Please design the carrier between brake wheel and drive board in the large joints. Datum: joint axis; z 0 on four pillars with M3 threads, radius 50.5, at 45°, 135°, 225° and 315°.

- Shaft clutch: Ø28, rises through z 0.
- Brake wheel: tips at radius 46.6, z −5 to −3.8.
- Solenoid: plunger axis at 148°, radius 48, reaching down past z 0; flat back at radius 41.7, facing the axis, with M2 threads at z 9 and 19.
- Encoder head: two M2 posts, 39.5 mm out along 180°, 10.4 mm either side.
- Wires: held near 15°, radius 53, z 13, then down to the port at 0°. They must never touch the wheel.
- Motor leads: three, from below the wheel up to the board at −10°, radius 51.5. They must not touch the wheel either.
- Board: underside at z 8; sheds 3.2 W through soft pads at radius 29, at −100°, −60° and −20°.
- Housing wall: radius 54.3.

Loads are a few newtons. Quantity: 9,000 a year.

Everything here hangs at a different height but weighs little, so one bent sheet can hold it all. Aluminium 5052 bends well and spreads the board's 3.2 W to the pillars. It is 2 mm thick, laser-cut and bent on a 2 mm inner radius.

The flat is a disc of radius 54 with a 30 mm hole, 1 mm clear of the clutch all round. Three tabs leave it:

- A 10 mm wide one rises to z 22.5, with its outer face at radius 41.7 and two M2 clearance holes for the solenoid. A 15 mm wide notch beside it lets the plunger down.
- A 5 mm one rises to z 16 at 15°, as a post to tie the wires to.
- A 19 mm one, centred at −3°, bends down to z −6.5 between the wheel and both wires and motor leads. Its inner face is at radius 47.8, 1.2 mm from the spoke tips, and it covers the wheel's full thickness.

Notches beside the tabs free the bends and give the wires their way down and the motor leads theirs up.

The part in CadQuery (millimetres):

```python
"""Large mounting plate. Here the pillars' tops, the brief's z 0, are at z = 9."""

import math
import cadquery as cq

WHEEL_Z = 4
PILLAR_Z, PLATE_T = 9, 2
PLATE_Z = PILLAR_Z + PLATE_T
HEAD_LAP = 5
HEAD_HOLES = 20.8
HEAD_HOLE_X = 11.5
SOLENOID_Z = 13
SOLENOID_L = 20
SOLENOID_W = 12
SOLENOID_AXIS = 6.3
SOLENOID_HOLES = 10
CLEAR = {2: 2.4, 3: 3.4, 4: 4.5, 5: 5.5, 6: 6.6}


class Large:
    """Base, shoulder and elbow."""
    plate_hole = 30
    guard_angle, guard_w = -3, 19
    posts, post_r = (45, 135, 225, 315), 50.5
    pin_angle, pin_r = 148, 48
    head_angle, disc_r = 180, 33
    board_r, notches = 54, ((15, 48.5, 11), (-2, 46, 26))  # angle, radius and width of the ways for wires; the tie post stands in the first


def polar(r, degrees, across=0):
    """The point at radius r and that angle, moved sideways by across."""
    c, s = math.cos(math.radians(degrees)), math.sin(math.radians(degrees))
    return r * c - across * s, r * s + across * c


def turned(body, angle):
    """The body, turned about the joint's axis."""
    return body.rotate((0, 0, 0), (0, 0, 1), angle)


SOLENOID_SCREWS = [(SOLENOID_L + side * SOLENOID_HOLES) / 2 for side in (-1, 1)]
TAB_W, TAB_TOP, TAB_BEND = 10, SOLENOID_Z + SOLENOID_L - 1.5, 2
SOLENOID_GAP = SOLENOID_W + 3
GUARD_END = WHEEL_Z - 1.5
TIE_POST_W = 5
TIE_POST_TOP = 25


def tab_x(j):
    return j.pin_r - SOLENOID_AXIS


def head_x(j):
    return j.disc_r - HEAD_LAP


def head_posts(j):
    return [polar(head_x(j) + HEAD_HOLE_X, j.head_angle, side * HEAD_HOLES / 2) for side in (-1, 1)]


def posts(j):
    return [polar(j.post_r, a) for a in j.posts]


def deck(j, notches, hole):
    """The round mounting plate; notches are (angle, radius, width)."""
    body = cq.Workplane("XY", origin=(0, 0, PILLAR_Z)).circle(j.board_r).circle(hole / 2).extrude(PLATE_T)
    for angle, r, width in notches:
        notch = (
            cq.Workplane("XY")
            .box(30, width, PLATE_T, centered=(False, True, False))
            .edges("|Z").fillet(1)
            .translate((r, 0, PILLAR_Z))
        )
        body = body.cut(turned(notch, angle))
    return body


def tie_post(j):
    """Angle and outer face of the tab to which the side port's wires are tied."""
    angle, r, _ = j.notches[0]
    return angle, r + 0.5 + PLATE_T


def tabs(j):
    """Angle, outer face, width and end level of the mounting plate's tabs: for the solenoid, for the tie, and the guard between star wheel and wires."""
    return [(j.pin_angle, tab_x(j), TAB_W, TAB_TOP), (*tie_post(j), TIE_POST_W, TIE_POST_TOP), (j.guard_angle, j.pin_r + PLATE_T - 0.2, j.guard_w, GUARD_END)]


def heel_of(face):
    """Where the bend of a tab begins."""
    return face - PLATE_T - TAB_BEND


def plate_blank(j):
    """The mounting plate's flat, with each tab's tongue out to its bend."""
    reliefs = [(j.pin_angle, heel_of(tab_x(j)) - PLATE_T, SOLENOID_GAP), *[(angle, heel_of(face) - PLATE_T, width + 7) for angle, face, width, _ in tabs(j)[1:]]]
    blank = deck(j, [*reliefs, *j.notches[1:]], j.plate_hole)
    for angle, face, width, _ in tabs(j):
        root = heel_of(face) - 2 * PLATE_T
        tongue = (
            cq.Workplane("XY", origin=(root, 0, PILLAR_Z))
            .box(heel_of(face) - root, width, PLATE_T, centered=(False, True, False))
        )
        blank = blank.union(turned(tongue, angle))
    holes = cq.Workplane("XY", origin=(0, 0, PILLAR_Z)).pushPoints(posts(j)).circle(1.6).extrude(PLATE_T)
    return blank.cut(holes)


def bent_tab(face, width, end):
    """A tab with its bend, up or down from the flat to its end level."""
    up = 1 if end > PLATE_Z else -1
    knee = PLATE_Z + TAB_BEND if up > 0 else PILLAR_Z - TAB_BEND
    heel, outer = heel_of(face), TAB_BEND + PLATE_T
    s = math.sqrt(0.5)
    return (
        cq.Workplane("XZ")
        .moveTo(heel, knee - up * outer)
        .threePointArc((heel + outer * s, knee - up * outer * s), (face, knee))
        .lineTo(face, end)
        .lineTo(face - PLATE_T, end)
        .lineTo(face - PLATE_T, knee)
        .threePointArc((heel + TAB_BEND * s, knee - up * TAB_BEND * s), (heel, knee - up * TAB_BEND))
        .close()
        .extrude(width / 2, both=True)
    )


j = Large

plate = plate_blank(j)
for angle, face, width, end in tabs(j):
    plate = plate.union(turned(bent_tab(face, width, end), angle))

solenoid_holes = (
    cq.Workplane("YZ", origin=(tab_x(j) - PLATE_T, 0, 0))
    .pushPoints([(0, SOLENOID_Z + z) for z in SOLENOID_SCREWS])
    .circle(CLEAR[2] / 2)
    .extrude(PLATE_T)
)
plate = plate.cut(turned(solenoid_holes, j.pin_angle))

head_holes = (
    cq.Workplane("XY", origin=(0, 0, PILLAR_Z))
    .pushPoints(head_posts(j))
    .circle(CLEAR[2] / 2)
    .extrude(PLATE_T)
)
plate = plate.cut(head_holes)

result = plate
```
